The body of a hanging three-finger claw carries its servo, its fingers and a cable socket. The datum is the servo's upright output axis, at the height of the finger pivots. These are level 2 mm pins, 19.7 mm out at 0°, 120° and 240°, each through a finger 11.4 mm wide with a 3.4 mm radius hub, and each bears about 5 N. The servo's bottom is 3.2 mm up. Its body, up to 23 × 12 mm, has its lead end 5.9 mm from the axis toward 0°; the ears sit 15.9 mm above the bottom, with holes 27.8 mm apart, and the lead leaves 3.2 mm above it. The socket, 5.6 mm wide, needs a backing at x −27.2, y 16.5 mm, from 23.5 to 30.5 mm up, with only a slim support, as arms move nearby. A snag pulls the servo up with 8 N. Five a year.

Three pivots at 120° suit a six-sided plate, 31 mm across flats and 7 mm thick. Its flats end 0.8 mm short of the fingers' hubs. Each finger stands between two lugs, 2.3 mm thick and 11.8 mm apart, so it has 0.2 mm a side. The lugs are reamed in line to 2.05 mm for glued pins.

The servo's ears rest on two posts, 15.6 mm above the plate, with one screw each. A snag's 8 N acts on the output axis, 19.3 mm from the far screw, so the near screw takes 8 × 19.3 / 27.8 = 5.6 N. The posts leave the long sides open, so the servo slides in sideways. A groove passes its lead's root, and the lead leaves through an arch 3.8 mm wide in the near post.

The socket is tied to a stalk, 5.4 × 5.6 mm and 35 mm high, on a narrow foot that joins the far post's root.

All of this grows upward from one flat face, so the base is printed in PETG in one piece, posts up.

The part in build123d (millimetres):

```python
"""Claw base. The origin is on the servo's output axis in the plate's top face, 3.5 mm above the finger pivots.

PIVOT_Z, BASE_TOP and STALK_TOP are heights from the finger tips.
"""

from collections import namedtuple
from build123d import *

SCREW_PILOT = 1.6
PILOT_DEPTH, LEAD_IN = 6.4, 0.3
PIN_SEAT = 2.05
Connector = namedtuple("Connector", "pins pitch length width height wall floor plug way")
INLINE = Connector(3, 1.25, 5.6, 3.6, 7, 0.5, 3, 6, 1.05)  # 1.25 mm wire to wire, between the claw's servo and its cord
SERVO_L = 22.6
SERVO_H = 22.7
SERVO_NOSE = 5.9
SERVO_MID = SERVO_NOSE - SERVO_L / 2
EAR_L = 32.2
EAR_Z = 15.9
EAR_PITCH = 27.8
EAR_XS = (SERVO_MID + EAR_PITCH / 2, SERVO_MID - EAR_PITCH / 2)
LEAD_WAY, LEAD_WAY_W = 1.4, 5  # depth and height of the groove that passes the lead's root as the servo goes in
POCKET_L = 23.3
POCKET_W = 12.4
POCKET_PLAY = 0.3
FINGER_ANGLES = (0, 120, 240)
PIVOT_R, PIVOT_Z = 19.7, 56.5
BASE_AF, BASE_T, LUG_T, SIDE_PLAY = 31, 7, 2.3, 0.2
BASE_TOP = PIVOT_Z + BASE_T / 2
SERVO_SEAT = 0.3
SIDE_HOLE_D, SIDE_HOLE_DEPTH = 2.8, 5
POST_W, POST_CORNER, ARCH_W, ARCH_H = 11.4, 3.8, 3.8, 8.6
FINGER_W = 11.4
STALK_AT = (-24.5, 16.5)
STALK_T = 5.4
STALK_TOP = 88
STALK_FOOT_W = 4
UP = (Align.CENTER, Align.CENTER, Align.MIN)


def facing(at, way):
    return Plane(origin=at, z_dir=way)


def bore(at, way, d, depth, lead=0.0, through=False):
    """A hole that enters at `at` along `way`, with a 45 degree lead-in at its mouth, or at both ends."""
    r = d / 2
    far = [(r, depth - lead), (r + lead, depth)] if through and lead else [(r, depth)]
    near = [(r + lead, 0), (r, lead)] if lead else [(r, 0)]
    section = Face(Wire.make_polygon([(x, 0, z) for x, z in [(0, 0), *near, *far, (0, depth)]]))
    return facing(at, way) * Solid.revolve(section, 360, Axis.Z)


def pilot(at, way, depth=PILOT_DEPTH):
    return bore(at, way, SCREW_PILOT, depth, LEAD_IN)


def cross_hole(x, z, d, width):
    return bore((x, -width / 2, z), (0, 1, 0), d, width, LEAD_IN, through=True)


LUG_SPAN = FINGER_W + 2 * (SIDE_PLAY + LUG_T)

with BuildPart() as base:
    with BuildSketch():
        RegularPolygon(BASE_AF / 2, 6, major_radius=False, rotation=30)
    extrude(amount=-BASE_T)
    with BuildSketch(Plane.XY.offset(-BASE_T)):
        with Locations((SERVO_MID, 0)):
            RectangleRounded(EAR_L, POST_W, POST_CORNER)
    extrude(amount=BASE_T - SERVO_SEAT + EAR_Z)
    with Locations((SERVO_MID, 0, -SERVO_SEAT - POCKET_PLAY)):
        Box(POCKET_L, POCKET_W, SERVO_H, align=UP, mode=Mode.SUBTRACT)
    inner_edges = base.edges().filter_by(Axis.Y).group_by(Axis.Z)[-1].sort_by(Axis.X)[1:-1]
    chamfer(inner_edges, LEAD_IN)
    with BuildSketch(Plane.YZ):  # arch for the servo's lead
        with Locations((0, ARCH_H - ARCH_W / 2)):
            Circle(ARCH_W / 2)
            Rectangle(ARCH_W, ARCH_H - ARCH_W / 2, align=(Align.CENTER, Align.MAX))
    extrude(amount=BASE_AF / 2, mode=Mode.SUBTRACT)
    with BuildSketch(Plane.XZ):  # the servo slides in from behind, its lead's root in this groove
        face = SERVO_MID + POCKET_L / 2
        Polygon((face, 0), (face + LEAD_WAY, 0), (face + LEAD_WAY, LEAD_WAY_W), (face, LEAD_WAY_W + LEAD_WAY), align=None)
    extrude(amount=-POST_W, mode=Mode.SUBTRACT)
    with BuildSketch(Plane.XY.offset(-BASE_T)):  # foot and stalk for the cord's socket
        SlotCenterPoint((Vector(STALK_AT) + (EAR_XS[1], 0)) / 2, STALK_AT, STALK_FOOT_W)
    extrude(amount=BASE_T)
    with Locations((*STALK_AT, -BASE_T)):
        Box(STALK_T, INLINE.length, STALK_TOP - BASE_TOP + BASE_T, align=UP)
    for angle in FINGER_ANGLES:
        for offset in (-LUG_SPAN / 2, LUG_SPAN / 2 - LUG_T):
            with BuildSketch(Plane.XZ.rotated((0, 0, angle)).offset(offset)):
                with Locations((PIVOT_R, -BASE_T / 2)):
                    Circle(BASE_T / 2)
                    Rectangle(PIVOT_R - BASE_AF / 2 + 1, BASE_T, align=(Align.MAX, Align.CENTER))
            extrude(amount=LUG_T)
        add(Rot(0, 0, angle) * cross_hole(PIVOT_R, -BASE_T / 2, PIN_SEAT, LUG_SPAN), mode=Mode.SUBTRACT)
    for angle in (-60, 60):
        add(Rot(0, 0, angle) * bore((BASE_AF / 2, 0, -BASE_T / 2), (-1, 0, 0), SIDE_HOLE_D, SIDE_HOLE_DEPTH), mode=Mode.SUBTRACT)
    for x in EAR_XS:
        add(pilot((x, 0, EAR_Z - SERVO_SEAT), (0, 0, -1)), mode=Mode.SUBTRACT)

result = base.part
```
